A small vibratory feeder, about 12 kg with its load, stands loose on four rubber feet of 25 mm diameter at the corners of a 132 mm square, and this part must keep those feet from wandering on a steel table. The feet's undersides must sit 9 mm above the table, which sets the height of the feeder's exit. Measured from the feeder's axis, the table has two M6 threads 40 mm to the front and back and a 56 mm hole in the middle, through which a key must reach adjusting screws with 8.5 mm heads on a 22 mm radius; other things begin 85 mm out, and ten are needed a year.

One plate can locate all four feet. It is 166 mm square, which stays inside the 85 mm limit and leaves 4.3 mm of metal outside each foot. The feet drop into round pockets 25.4 mm across and 3 mm deep, so they have 0.2 mm of play and lift straight out. With the pocket floors at 9 mm, the plate is 12 mm thick.

The middle hole is 56 mm, like the table's; the adjusting screws' heads reach out to 26.25 mm and stay within its 28 mm radius. Two M6 screws hold the plate, in counterbores 6.5 mm deep that sink the 6 mm heads and leave 5.5 mm under them.

I choose 6061-T6, laser-cut to outline, with the holes drilled in a jig and the pockets and counterbores milled.

The part in CadQuery (millimetres):

```python
"""Riser plate. Locates the small feeder's feet"""

import cadquery as cq

CLEAR = {2: 2.4, 3: 3.4, 4: 4.5, 5: 5.5, 6: 6.6, 8: 9, 10: 11, 12: 13.5}
COUNTERBORE = {4: 8, 5: 10, 6: 11}
PLATE_T, PLATE_R, FOOT_POCKET, FOOT_PLAY = 12, 14, 3, 0.4
RISER_W, RISER_SCREW = 166, 40
FOOT_D, FOOT_AT, KEY_HOLE = 25, 66, 56

plate = (
    cq.Workplane("XY")
    .rect(RISER_W, RISER_W)
    .extrude(PLATE_T)
    .edges("|Z")
    .fillet(PLATE_R)
    .faces(">Z")
    .workplane(origin=(0, 0, PLATE_T))
    .rarray(2 * FOOT_AT, 2 * FOOT_AT, 2, 2)
    .circle((FOOT_D + FOOT_PLAY) / 2)
    .cutBlind(-FOOT_POCKET)
    .faces(">Z")
    .workplane(origin=(0, 0, PLATE_T))
    .hole(KEY_HOLE)
    .faces(">Z")
    .workplane(origin=(0, 0, PLATE_T))
    .pushPoints([(0, -RISER_SCREW), (0, RISER_SCREW)])
    .cboreHole(CLEAR[6], COUNTERBORE[6], 6.5)
)

result = plate
```
